The wire floor of a bird cage slides out at the front for washing, and needs something to pull it by. The handle goes on the middle of the floor's front member, a 12 mm square steel tube 633 mm long, on its upright front face. The floor weighs about 1.5 kg and slides on coated steel; allow a straight pull of 30 N for a dirty one. Four fingers, about 90 mm across, must fit. The stand below reaches 38 mm in front of the same face, and the handle should not stick out past it, where people would catch their clothes. It is wetted at every wash. 15,000 a year.

A bail of 4 mm round mild steel wire is enough, and a wire bender makes it in one go. Its legs are 116 mm apart between centres, so there is 112 mm clear for the fingers. The bar's middle line stands 20 mm out. That leaves 18 mm behind it for the fingertips, and at 22 mm overall it stays well inside the stand's 38 mm.

Taken as a simple beam, the bar sees 30 x 116 / 4 = 870 Nmm on 6.3 mm³, or 138 MPa, below the 235 MPa of the steel. The legs make it stiffer than that.

The corners are bent to 4 mm inside, one wire thickness, which the bender manages without marking the wire. The ends are cut square and welded straight on the tube's face, and the handle is powder coated together with the floor.

The part in CadQuery (millimetres):

```python
"""Grille handle. The tube's front face is at z = 0; x runs along the tube, and z out to the front."""

import cadquery as cq

ROD = 4
HANDLE_W, HANDLE_OUT = 116, 20
BEND = 1.5 * ROD

# A centre line in the x-z plane, with one radius at all its corners.
path = (
    cq.Workplane("XZ")
    .moveTo(-HANDLE_W / 2, 0)
    .lineTo(-HANDLE_W / 2, HANDLE_OUT - BEND)
    .tangentArcPoint((BEND, BEND))
    .lineTo(HANDLE_W / 2 - BEND, HANDLE_OUT)
    .tangentArcPoint((BEND, -BEND))
    .lineTo(HANDLE_W / 2, 0)
)

result = cq.Workplane("XY", origin=(-HANDLE_W / 2, 0, 0)).circle(ROD / 2).sweep(path)
```
